The link is the short lever between the handle and the band of an oil filter wrench. Datum: the fulcrum pin, X toward the handle, Y away from the filter.

- Fulcrum: a 6 mm pin at (0, 0), in ears 27.2 mm apart. The shoe's back lies 10 mm below it.
- Draw pin at (25.5, 1.25), parallel: 7 mm thick, stepping to 4.7 mm at its far support. It carries a band eye 19 mm wide.
- Swivel rivet at (59.5, 1.25), 7.2 mm thick, along Y, in the middle of the pins' length. The handle's two legs turn on it. A spacer 15.4 mm long and 10 mm thick holds them apart, 12.5 mm from the rivet, and the legs should nip the link lightly.

The handle must swivel at least 90° each way. The hand pulls 250 N, 75.5 mm beyond the rivet, at any swivel angle. The band pulls up to 2.26 kN. Make 100,000 a year, cheaply; the tool gets oily.

Two parallel pins and one square to them suggest a single strip folded like a hairpin: two cheeks for the pins and a barrel for the rivet. It comes off a progressive die in 2.5 mm C45, 15.5 mm wide, and is hardened to 44 HRC and painted.

The cheeks stand 20 mm apart, which leaves the eye 0.5 mm each side, and pass between the ears with 1.1 mm each side. Their nose is rounded to 6.5 mm about the fulcrum, so it turns 3.5 mm clear of the shoe. At the draw pin the hand's moment is 250 × 109.5 = 27.4 N m, about 150 MPa in the cheeks; I estimate 615 at the worst spot.

The barrel's inside radius is 3.75 mm, 1.5 thicknesses. Its height of 15.5 mm gives the legs a 0.1 mm nip. Slopes of 40° lead in to a narrow waist, so the handle can swing far past 90°. Twisting with the handle at 90° is the hardest case and needs a test.

The part in FreeCAD (millimetres):

```python
"""Link."""

from math import cos, radians, sin

import FreeCAD as App
import Part
from FreeCAD import Vector

SHEET = 2.5  # shoe, link and handle frame
PIN_D, PLAY, RIVET_FIT = 6, 0.3, 0.2
EAR_R = 6.5
LINK_W, CHEEK_GAP, NOSE_ANGLE = 15.5, 20, 35
DRAW_AT, SWIVEL_AT = 25.5, 59.5
SLOPE, STEP_R, WAIST_R = 40, 4, 4
BARREL_R = 1.5 * SHEET  # the tightest bend that C45 strip takes
BARREL_WRAP = 250
DRAW_D = 7  # stouter than the fulcrum pin, as the eye loads it between the cheeks
TENON_D = 4.7  # the pins are clinched against a shoulder, so that their joints stay free
HOLE_R, EYE_R = (PIN_D + PLAY) / 2, (DRAW_D + PLAY) / 2
TENON_HOLE_R = (TENON_D + RIVET_FIT) / 2
CHEEK_Z = CHEEK_GAP / 2 + SHEET
LINK_MID = LINK_W / 2 - EAR_R


def polar(radius, angle):
    return Vector(radius * cos(radians(angle)), radius * sin(radians(angle)), 0)


FLARE = BARREL_WRAP / 2 - 90
WAIST_C = polar(BARREL_R + SHEET + WAIST_R, 90 + FLARE) - polar(SHEET, FLARE)
SLOPE_FOOT = WAIST_C - polar(WAIST_R + SHEET + STEP_R, 90 - SLOPE)
SLOPE_L = (CHEEK_GAP / 2 - STEP_R - SLOPE_FOOT.y) / sin(radians(SLOPE))
CHEEK_L = EAR_R + SWIVEL_AT + (SLOPE_FOOT - polar(SLOPE_L, -SLOPE)).x
LINK_START = Vector(-EAR_R, SHEET / 2 - CHEEK_Z, 0), 0, SHEET
LINK_LEG = [CHEEK_L, (STEP_R, SLOPE), SLOPE_L, (WAIST_R, -SLOPE - FLARE), SHEET]
LINK_RUN = [*LINK_LEG, (BARREL_R, BARREL_WRAP), *LINK_LEG[::-1]]


def strip_edge(at, heading, thickness, run):
    """The edge view of a bent strip."""
    side = polar(thickness / 2, heading + 90)
    start = Part.LineSegment(at + side, at - side)
    left, right = [], []
    for step in run:
        last_left, last_right = at + side, at - side
        if isinstance(step, tuple):
            radius, angle = step
            across = 2 * radius + thickness
            mid = at + polar(across * sin(radians(abs(angle) / 4)), heading + angle / 4)
            mid_side = polar(thickness / 2, heading + angle / 2 + 90)
            at = at + polar(across * sin(radians(abs(angle) / 2)), heading + angle / 2)
            heading += angle
            side = polar(thickness / 2, heading + 90)
            left.append(Part.Arc(at + side, mid + mid_side, last_left))
            right.append(Part.Arc(last_right, mid - mid_side, at - side))
        else:
            at = at + polar(step, heading)
            left.append(Part.LineSegment(at + side, last_left))
            right.append(Part.LineSegment(last_right, at - side))
    end = Part.LineSegment(at - side, at + side)

    # out along one side of the strip, and back along the other
    outline = [*right, end, *left[::-1], start]
    return Part.Wire([curve.toShape() for curve in outline])


link = Part.Face(strip_edge(*LINK_START, LINK_RUN)).extrude(Vector(0, 0, LINK_W))
link = link.rotated(Vector(0, 0, 0), Vector(1, 0, 0), 90)
link = link.translated(Vector(0, LINK_MID + LINK_W / 2, 0))

# the nose is round about the fulcrum, and slants up to the back
nose = polar(EAR_R, 90 + NOSE_ANGLE)
nose_mid = polar(EAR_R, 180 + NOSE_ANGLE / 2)
back = nose + polar(LINK_W, NOSE_ANGLE)
nose_arc = Part.Arc(Vector(0, -EAR_R, 0), nose_mid, nose).toShape()
nose_sides = Part.makePolygon([
    nose,
    back,
    Vector(-LINK_W, LINK_W, 0),
    Vector(-LINK_W, -LINK_W, 0),
    Vector(0, -LINK_W, 0),
    Vector(0, -EAR_R, 0),
])
nose_waste = Part.Face(Part.Wire([nose_arc, *nose_sides.Edges]))
nose_waste.translate(Vector(0, 0, -CHEEK_Z))
nose_waste = nose_waste.extrude(Vector(0, 0, 2 * CHEEK_Z))

fulcrum_hole = Part.makeCylinder(HOLE_R, 2 * CHEEK_Z, Vector(0, 0, -CHEEK_Z))

# shank in the near cheek, tenon in the far one
shank_hole = Part.makeCylinder(EYE_R, CHEEK_Z, Vector(DRAW_AT, LINK_MID, 0))
tenon_hole = Part.makeCylinder(TENON_HOLE_R, CHEEK_Z, Vector(DRAW_AT, LINK_MID, -CHEEK_Z))

link = link.cut(nose_waste).cut(fulcrum_hole).cut(shank_hole).cut(tenon_hole)

result = link
Part.show(result)
```
